Inside a 32 mm planetary reducer, this part links one stage to the next: three planets turn it, and it drives the three planets above. The same part serves twice in each reducer, so 100,000 a year.

All gears are module 0.5, 20 degrees. The planets have 15 teeth, are 5 mm wide and sit at 9 mm radius. The common ring has 51 teeth, with tips on 24.75 mm, and runs past both stages. Between the lower planets' top and the upper planets' underside there are 3.5 mm. The next carrier's disc starts 5.15 mm above that underside. The lower planets run on hardened dowel pins, 2 x 8 mm, which stand out 4.9 mm.

It has no bearing of its own. At worst it passes 0.5 N m, greased. The stages are stacked blind.

The upper planets need a sun of 21 teeth: 9 mm of centre distance is 18 modules, or 36 teeth in all, and the planets have 15. Disc and sun are pressed as one piece and sintered, so no joint has to carry the 0.5 N m.

The disc is 3.2 mm thick, which leaves 0.15 mm to the planets on either side. At 24.2 mm across, it passes inside the ring's tips with 0.27 mm to spare all round. With no bearing, the sun centres itself between its three planets.

Each sun tooth in mesh takes 0.5 / (3 × 0.00525) = 32 N, about 38 MPa at the root over 5 mm. That is easy for steel; the sun is hardened for wear, and the reamed pin holes are left soft. A 0.3 mm chamfer on the tooth tips at the free end lets the sun find its way between planets that nobody can see.

The part in CadQuery (millimetres):

```python
"""Sun carrier."""

from math import acos, cos, degrees, pi, radians, sin, tan
import cadquery as cq

PUNCH_LAND = 0.15  # the flat in which a sintered chamfer ends
MODULE, PRESSURE_ANGLE, BACKLASH = 0.5, 20, 0.08
SUN_TEETH = 21
PLANET_TEETH = 15
PLANETS = 3
TOOTH_LEAD = 0.3
SUN_TIP_D = MODULE * (SUN_TEETH + 2)
ORBIT_R = MODULE * (SUN_TEETH + PLANET_TEETH) / 2
FACE_W = 5
GEAR_GAP = 0.15
PLANET_PIN_HOLE = 1.98
CARRIER_D = 24.2
CARRIER_T = 3.2


def polar(radius, angle):
    return radius * cos(radians(angle)), radius * sin(radians(angle))


def gear_outline(teeth, start, addendum=1, dedendum=1.25, thinned=BACKLASH / 2):
    """Involute spur teeth with round roots, one of them on +X. Addendum and dedendum are in modules."""
    pitch_r, pressure = MODULE * teeth / 2, radians(PRESSURE_ANGLE)
    base_r, tip_r, root_r = pitch_r * cos(pressure), pitch_r + addendum * MODULE, pitch_r - dedendum * MODULE
    foot_r = root_r + (0.2 * MODULE if dedendum > 1 else 0)
    start_r = max(foot_r, base_r)
    middle_r = (start_r + tip_r) / 2

    def flank(radius, tooth, side):
        roll = acos(min(base_r / radius, 1))
        half = (pi * MODULE / 2 - thinned) / 2 / pitch_r + tan(pressure) - pressure - tan(roll) + roll
        return polar(radius, tooth * 360 / teeth + side * degrees(half))

    wheel = cq.Workplane("XY", origin=(0, 0, start)).moveTo(*flank(foot_r, 0, -1))
    for k in range(teeth):
        if foot_r < start_r:
            wheel = wheel.lineTo(*flank(start_r, k, -1))
        wheel = (
            wheel.threePointArc(flank(middle_r, k, -1), flank(tip_r, k, -1))
            .lineTo(*flank(tip_r, k, 1))
            .threePointArc(flank(middle_r, k, 1), flank(start_r, k, 1))
        )
        if foot_r < start_r:
            wheel = wheel.lineTo(*flank(foot_r, k, 1))
        wheel = wheel.threePointArc(polar(root_r, (k + 0.5) * 360 / teeth), flank(foot_r, k + 1, -1))
    return wheel.close()


def sun(start, end):
    """A sun gear whose upper end is chamfered, to find its way between the planets."""
    lead_r = SUN_TIP_D / 2 - PUNCH_LAND
    blank = (
        cq.Workplane("XZ")
        .polyline([
            (0, start),
            (SUN_TIP_D / 2 + 1, start),
            (SUN_TIP_D / 2 + 1, end - TOOTH_LEAD),
            (lead_r, end - TOOTH_LEAD),
            (lead_r - TOOTH_LEAD, end),
            (0, end),
        ])
        .close()
        .revolve(360, (0, 0, 0), (0, 1, 0))
    )
    return gear_outline(SUN_TEETH, start).extrude(end - start).intersect(blank)


def orbit():
    return [polar(ORBIT_R, k * 360 / PLANETS) for k in range(PLANETS)]


def carrier_disc():
    """A planet carrier's disc; its pins stand out below Z = 0."""
    return (
        cq.Workplane("XY")
        .circle(CARRIER_D / 2)
        .pushPoints(orbit())
        .circle(PLANET_PIN_HOLE / 2)
        .extrude(CARRIER_T)
    )


result = carrier_disc().union(sun(CARRIER_T, CARRIER_T + FACE_W + GEAR_GAP))
```
